At one end of a robot's elbow axle, a single part has to clamp the bearing stack and also carry the eye of a spring strut. Distances run outward from the arm's mid-plane. The axle ends at 123 mm with an M16 thread 37 mm deep. A cap with a 16.5 mm hole closes the stack, its outer face at 130 mm. The strut's ball has a 16 mm bore and lies between 137.5 and 158.5 mm, held on by a small cap with an M8 screw. The clamp is tightened to 150 N m, about 47 kN, and the strut pulls up to 1,650 N sideways while it swings. 300 a year.

The clamp sets the material: 47 kN on an M16 thread's 157 mm² is 300 MPa, too much for mild steel, so it is 42CrMo4 turned from bar. The strut asks little. 1,650 N × 10.5 mm at the journal's root is 43 MPa.

- **Thread:** it reaches 28 mm into the axle, 1.75 diameters.
- **Collar:** 34 mm across and 5 mm thick, bearing on the cap at 130 mm. Two flats 30 mm apart take a spanner in the 7.5 mm between cap and ball.
- **Nose:** a cone runs from the collar down to 24 mm at the ball's face, so only the ball is touched and the eye around it can tilt.
- **Journal:** 15.98 mm, a push fit in the ball. It ends 0.5 mm short of the ball's outer face, so the small cap clamps the ball. The M8 thread is 15 mm deep.

CAD program (CadQuery, mm):

```python
"""Far elbow stud."""

import cadquery as cq

PITCH = {3: 0.5, 4: 0.7, 5: 0.8, 6: 1, 8: 1.25, 10: 1.5, 12: 1.75, 16: 2, 22: 1.5}
LEAD = 0.5  # lead-in chamfer of seats, spigots and shaft ends
SLIP = 0.02  # taken off a shaft or spigot that is pushed in by hand
STRUT_Y = 148
ELBOW_END_Z = 130
ELBOW_SHAFT = (-123, 100)
STUD_COLLAR = 34
STUD_FLATS = 30
STUD_NOSE = 24
STUD_THREAD = 28
ROD_END_BALL_W = 21


def tapped(body, d, depth):
    """A blind thread, with its core hole three pitches deeper."""
    body = body.faces(">Z").workplane().hole(d, depth)
    return body.faces(">Z").workplane().hole(tap_drill(d), depth + 3 * PITCH[d])


def tap_drill(d):
    return round(d - PITCH[d] + 0.001, 1)


EYE_Z = STRUT_Y - ROD_END_BALL_W / 2  # inner face of the balancers' balls
seat, shaft_end, flats = ELBOW_END_Z, -ELBOW_SHAFT[0], 5

tip, collar, end = shaft_end - STUD_THREAD, seat + flats, EYE_Z + ROD_END_BALL_W - LEAD
spigot_r = (16 - SLIP) / 2

stud = (
    cq.Workplane("XZ")
    .polyline([
        (0, tip),
        (16 / 2 - 1.5, tip),
        (16 / 2, tip + 1.5),
        (16 / 2, seat),
        (STUD_COLLAR / 2, seat),
        (STUD_COLLAR / 2, collar),
        (STUD_NOSE / 2, EYE_Z),
        (spigot_r, EYE_Z),
        (spigot_r, end - LEAD),
        (spigot_r - LEAD, end),
        (0, end),
    ])
    .close()
    .revolve(360, (0, 0), (0, 1))
)
stud = tapped(stud, 8, 15)
stud = stud.cut(
    cq.Workplane("XY", origin=(0, 0, seat))
    .pushPoints([(0, way * (STUD_FLATS + 4) / 2) for way in (-1, 1)])
    .box(STUD_COLLAR, 4, EYE_Z - seat, centered=(True, True, False))
)

result = stud
```
